An inflatable hull is held to its boat's frame at three points. Two large mounts aft stop it from rolling; this is the base of the small front one.

- It is glued to a fabric pad on the hull. The pad is 90 mm along the hull by 130 mm round it, and the glue's outer face has a radius of 141.2 mm.
- A stainless pin with a 20 mm head is welded to the middle of its outer face.
- A stainless mooring eye, 14 mm wide round the hull and 4 mm thick, is welded on with its centre about 24 mm round the curve from the pin's.
- The hull lifts it with 90 N at rest, nearly along its curve. Allow three times that in waves.
- Fresh and salt water, no painting after gluing.
- 20 a year.

Two stainless parts are welded on and the piece lives in salt water, so it is stainless 316 too. It is laser-cut from 5 mm plate and pressed in a curved die to an inner radius of 141.2 mm, so that the glue line is even. Plate rolls would leave the ends of so short a blank flat.

It measures 38 mm along the hull and 72 mm round it. The longer side makes room for the eye, whose far edge lies 31 mm from the middle. About 26 to 29 mm of pad stays free all round, which spreads the load before it reaches the hull's skin.

In waves 270 N on some 2,600 mm² is 0.10 MPa in the glue. Roll is left to the aft mounts, so this glue works mainly in shear. At 5 mm the plate is far stiffer than the cloth and keeps its curve.

The corners are rounded to 12 mm, since a sharp corner is where peeling starts and where cloth gets cut.

The model, in build123d:

```python
"""Saddle, drawn on top of the hull. The origin lies on the hull's axis, under the saddle's middle; X runs along the hull and Z up through the plate. Its width round the hull is measured in mid-thickness."""

from math import cos, degrees, radians, sin
from build123d import *

HULL_R = 140
SKIN, BOND = 1, 0.1  # polyurethane-coated polyester and its glue line
SADDLE = (38, 72)
SADDLE_T, PATCH_CORNER = 5, 12
SADDLE_R = HULL_R + SKIN + 2 * BOND + SADDLE_T


def polar(r, angle):
    return r * cos(radians(angle)), r * sin(radians(angle))


def strip_section(r, angle, width, edge, crown):
    """Section of a strip that lies on a tube of radius r."""
    half = degrees(width / 2 / r)
    with BuildSketch() as section:
        with BuildLine():
            ThreePointArc(polar(r, angle - half), polar(r, angle), polar(r, angle + half))
            Line(polar(r, angle + half), polar(r + edge, angle + half))
            ThreePointArc(polar(r + edge, angle + half), polar(r + crown, angle), polar(r + edge, angle - half))
            Line(polar(r + edge, angle - half), polar(r, angle - half))
        make_face()
    return section.sketch


outer = SADDLE_R
thickness = SADDLE_T
size = SADDLE
corner = PATCH_CORNER

length, width = size
inner = outer - thickness
with BuildPart() as rolled:
    extrude(Plane.YZ * strip_section(inner, 90, width * inner / (outer - thickness / 2), thickness, thickness), amount=length / 2, both=True)
    fillet(rolled.edges().filter_by(lambda e: e.length < 1.1 * thickness), corner)

result = rolled.part
```
